Each end of a drone's two landing loops needs a socket that joins it to the belly; that makes 1,600 a year. The loop's end is a level tube of 18 mm outside diameter and 1.5 mm wall, with its axis 12.5 mm below the belly plate. It has a 4.2 mm level cross hole, which is the datum.

Above the 2.5 mm plate stand posts with M3 threads at ±11 mm along the tube and ±13 mm across it. In a hard landing the foot pushes up with 191 N, 244 mm outboard of the datum: 47 N m. The tube must not turn or pull out. Mud, spray and washing are normal. Keep within 45 mm along the tube, 45 mm across it and 30 mm below the plate.

A 47 N m moment has to pass from a round tube into four small screws, so the socket is a solid block: 34 mm along the tube, 36 across and 25 high, sawn from 6061 bar, drilled and anodised. No mould or casting is needed for so plain a shape.

The 18.25 mm bore leaves about 0.12 mm all round for adhesive. A cross screw backs up the bond: the hole is 4.2 mm on one side and threaded M4 on the other, so the screw needs no nut.

The four 3.4 mm holes run the full height, so the M3 screws clamp the block against the plate. If it tips about its end, the far pair sits 28 mm from that edge and each screw takes 47,000 / (2 x 28) = 0.84 kN, which a stainless M3 bears. Between bore and screw holes 2.2 mm of metal remains.

The model, in CadQuery:

```python
"""Leg socket."""

import cadquery as cq

CLEAR = {3: 3.4, 4: 4.5, 5: 5.5, 6: 6.6}
PLATE_T = 2.5
FLOOR_Z = 306
BELLY_Z = FLOOR_Z - PLATE_T
LEG_Z = 291
LEG_HOLE = 4.2
SOCKET_L, SOCKET_W, SOCKET_BORE = 34, 36, 18.25
SOCKET_H = 2 * (BELLY_Z - LEG_Z)
POST_XS = (-11, 11)
POST_YS = (-13, 13)
SOCKET_SCREWS = [(x, y) for x in POST_XS for y in POST_YS]

result = (
    cq.Workplane("XY")
    .box(SOCKET_L, SOCKET_W, SOCKET_H)
    .cut(cq.Workplane("YZ").circle(SOCKET_BORE / 2).extrude(SOCKET_L / 2, both=True))
    .faces(">Z")
    .workplane(origin=(0, 0, 0))
    .pushPoints(SOCKET_SCREWS)
    .hole(CLEAR[3])
    .cut(cq.Workplane("XZ").circle(4 / 2).extrude(SOCKET_W / 2, both=True))
    .cut(cq.Workplane("XZ").circle(LEG_HOLE / 2).extrude(SOCKET_W))
)
```
